Inside a tube of 120 bore, this piece parts a battery from the electronics below it and connects the two. Datum: its underside on the axis, z up, in mm.

- Below: a sheet-metal chassis with M4 nuts at (-35, -13), (0, -13) and (35, -13).
- Above: a 7 kg pack, 112 across, lowered by hand. A keyway in its side, 11 wide, rides on the channel named below and keeps the pack from turning. From 28 above its underside, ribs reach out to 118. It may slip the last 50 (3.4 J).
- The pack rests on a rubber ring, 111.6 outside, 95 inside and 8 thick, which may be squeezed by 2; then the pack must land on something hard. The ring has a gap 12 wide for the channel.
- Two panel pins, M8 at (33, 20) and M6 at (11, 20), stand 13 above the landing face. The pack must be centred before it reaches them.
- A 10 x 10 channel stands upright at the edge, its inner face at y = 47, on M3 screws at z = 4 and 11.
- The pins carry 14 V and must stay insulated.
- 60 a year.

Bare pins in the middle of it rule out metal, and a falling pack rules out anything brittle. Acetal is tough, insulates and turns well.

It is a cup of 118 outside, 2 under the bore. The rim is 25 high with a bore of 112.8, which leaves the pack 0.4 all round. The pins stand only 13 high, so the rim centres the pack first; a 1.5 chamfer leads it in.

The floor is 21 thick. A trench 12 wide and 6 deep holds the 8 thick rubber ring, so 2 stand proud. After that stroke the pack lands on the floor. The trench is wider than the rubber, which gives it room to bulge.

The M4 screws sit in counterbores of 10, with their heads below the landing face. The pins thread into the full floor. A notch 10.1 wide locates the channel sideways, and its M3 threads run inward under the trench.

CAD program (CadQuery, mm):

```python
"""Bulkhead. A cup whose floor is the pack's hard stop, with a trench round it for the buffer."""

import cadquery as cq

BORE_D = 120
EDGE = 0.5
HEAD_SCREWS = [(x, -13) for x in (-35, 0, 35)]
RAIL_Y = 47
RAIL_L = 500
RAIL_SEAT_W = 10.1
RAIL_SCREW_Z = (4, 11)
RAIL_THREAD_L = 8
CUP_D, CUP_BORE, CUP_LEAD = 118, 112.8, 1.5  # 2 under the drawn bore
BULKHEAD_FLOOR = 21
BULKHEAD_RIM = 25
HEAD_SCREW_SEAT = 10
HEAD_COUNTERBORE = 10
BUFFER_T = 8
BUFFER_STROKE = 2
TRENCH_R = 50
TRENCH_W = 12
TERMINALS = {"plus": ((33, 20), 4, 8), "minus": ((11, 20), 3, 6)}  # place, pin, thread; the pins are the dead side, and the pack's sockets lie sunk behind funnels
TRENCH_DEPTH = BUFFER_T - BUFFER_STROKE
CLEARANCE = {3: 3.4, 4: 4.5, 5: 5.5, 6: 6.6, 8: 9, 10: 10.5}
NOTCH, OUTWARD_FROM = (BORE_D / 2, 2 * RAIL_L), (True, False, True)  # a notch for the rail runs out to the rim, over a piece's whole height


def cup_outline(floor, rim):
    """Outside and inside of a cup that centres one end of the battery."""
    outer, top = CUP_D / 2, floor + rim
    return [(outer - EDGE, 0), (outer, EDGE), (outer, top - EDGE), (outer - EDGE, top)], [(CUP_BORE / 2 + CUP_LEAD, top), (CUP_BORE / 2, top - CUP_LEAD), (CUP_BORE / 2, floor)]


outside, inside = cup_outline(BULKHEAD_FLOOR, BULKHEAD_RIM)
floor_plane = cq.Workplane("XY", origin=(0, 0, BULKHEAD_FLOOR))

bulkhead = (
    cq.Workplane("XZ")
    .polyline([(0, 0), *outside, *inside, (0, BULKHEAD_FLOOR)])
    .close()
    .revolve(360, (0, 0, 0), (0, 1, 0))
)

trench = (
    cq.Workplane("XY", origin=(0, 0, BULKHEAD_FLOOR))
    .circle(TRENCH_R + TRENCH_W / 2)
    .circle(TRENCH_R - TRENCH_W / 2)
    .extrude(-TRENCH_DEPTH)
)
bulkhead = bulkhead.cut(trench)

bulkhead = (
    bulkhead.copyWorkplane(floor_plane)
    .pushPoints(HEAD_SCREWS)
    .cboreHole(CLEARANCE[4], HEAD_COUNTERBORE, BULKHEAD_FLOOR - HEAD_SCREW_SEAT, BULKHEAD_FLOOR)
)
for place, _, thread in TERMINALS.values():
    bulkhead = bulkhead.copyWorkplane(floor_plane).pushPoints([place]).hole(thread, BULKHEAD_FLOOR)

notch = cq.Workplane("XY", origin=(0, RAIL_Y, 0)).box(RAIL_SEAT_W, *NOTCH, centered=OUTWARD_FROM)
rail_threads = (
    cq.Workplane("XZ", origin=(0, RAIL_Y, 0))
    .pushPoints([(0, z) for z in RAIL_SCREW_Z])
    .circle(3 / 2)
    .extrude(RAIL_THREAD_L)
)
bulkhead = bulkhead.cut(notch).cut(rail_threads)

result = bulkhead
```
